- Axle for a small planet gear that runs on two ball bearings, 3 × 7 × 2 mm, side by side. Their inner rings are 4.3 mm outside and must be held together endwise.
- Datum: rear face of the bearing pair, z = 0; the pair ends at z = 4.
- There a steel carrier begins, with a 2.98 mm hole through to z = 6.75, countersunk 0.2 mm deep at its mouth, so that it grips only from z = 4.2. Another part turns 0.3 mm beyond it.
- A standing wall lies at z = −0.9.
- Load: 125 N across the axle at z = 2, at peak, supported by the carrier alone.
- It is fitted once and never taken out.
- 9,000 a year.

A plain dowel would carry the load but could not hold the inner rings, so this pin has a head. Pressed home, the head clamps both rings against the carrier, and no clip or nut is needed.

The head is 4.2 mm across, just inside the inner rings' outside diameter, so it can't rub on the turning parts. At 0.6 mm thick it leaves 0.3 mm to the wall.

The shank is ground to 3.005 mm over its whole length: a light fit in the bearings and 0.025 mm of interference in the carrier. It is 6.5 mm long and ends 0.25 mm below the carrier's face. A 0.3 mm chamfer leads it in.

At the carrier the bending stress is about 100 MPa (125 × 2.2 / 2.65), which 42CrMo4 bears easily without hardening. Turning from bar suits the headed shape.

CAD program (CadQuery, mm):

```python
"""First planet pin. Pressed home until its head clamps the two inner rings against the carrier's pad."""

import cadquery as cq

SEAT = 0.005  # interference of a bearing ring that shoulders hold as well
EDGE = 0.2
LEAD = 0.3
PLANET_BEARING = (3, 7, 2, 4.3)
PIN1_D = PLANET_BEARING[0]
PIN1_L = 6.5
PIN1_HEAD_D = 4.2
PIN1_HEAD_T = 0.6

pin = (
    cq.Workplane("XY")
    .circle(PIN1_HEAD_D / 2)
    .extrude(-PIN1_HEAD_T)
    .faces("<Z")
    .edges()
    .chamfer(EDGE / 2)
    .faces(">Z")
    .workplane()
    .circle((PIN1_D + SEAT) / 2)
    .extrude(PIN1_L)
    .faces(">Z")
    .edges()
    .chamfer(LEAD)
)

result = pin
```
